Grease ports in the side of a linear axis need a closure that a user can pull out and refit many times.

- Port: a plain round hole, 11.5 mm in diameter, in a flat aluminium wall 2.2 mm thick.
- Moving parts pass inside, 3.4 mm from the wall's outer face. Nothing may touch them.
- It has to stay in against vibration, keep dust out, and come out without special tools.
- Outside there are several millimetres of free room.
- Traces of grease, dry indoor air.
- Each axis has four ports; 1,500 axes a year.

A thin wall with space behind it suits a snap fit, which holds better against vibration than friction on 2.2 mm of wall. TPU bends enough to be refitted often and stands grease.

The stem is 11.4 mm across. Behind the wall a barb widens it to 12.1 mm, so 0.3 mm catches all round. The stem is hollow with a wall of about 1.1 mm, so it can fold inwards as the barb passes. It ends 2.9 mm below the outer face, 0.5 mm short of the moving parts.

The head, 13 mm across and 1 mm thick, covers the hole's edge by 0.75 mm and gives a fingernail a rim to lift. The plug is moulded with the parting line under the head; two slides free the barb.

The part in CadQuery (millimetres):

```python
"""Side plug. The head lies above z = 0; the barb snaps in behind the frame's wall."""

import cadquery as cq

SIDE_WALL = 2.2
GREASE_PORT_D = 11.5
SIDE_PLUG_D, SIDE_PLUG_T = 13, 1
SIDE_PLUG_BARB, SIDE_PLUG_TIP, PLUG_WALL = 0.3, 0.7, 1.1

stem, tip = GREASE_PORT_D / 2 - 0.05, -SIDE_WALL - SIDE_PLUG_TIP
barb, inside = GREASE_PORT_D / 2 + SIDE_PLUG_BARB, stem - PLUG_WALL
plug = (
    cq.Workplane("XZ")
    .polyline([(0, 0), (inside - 0.1, 0), (inside, tip), (stem - 0.2, tip), (barb, -SIDE_WALL - 0.2), (barb, -SIDE_WALL - 0.05), (stem, -SIDE_WALL - 0.05),
               (stem, 0), (SIDE_PLUG_D / 2, 0), (SIDE_PLUG_D / 2, SIDE_PLUG_T), (0, SIDE_PLUG_T)])
    .close()
    .revolve(360, (0, 0, 0), (0, 1, 0))
)
plug = plug.edges("%CIRCLE").edges(cq.selectors.RadiusNthSelector(0)).fillet(0.4)
plug = plug.faces(">Z").edges("%CIRCLE").fillet(0.7)

result = plug
```
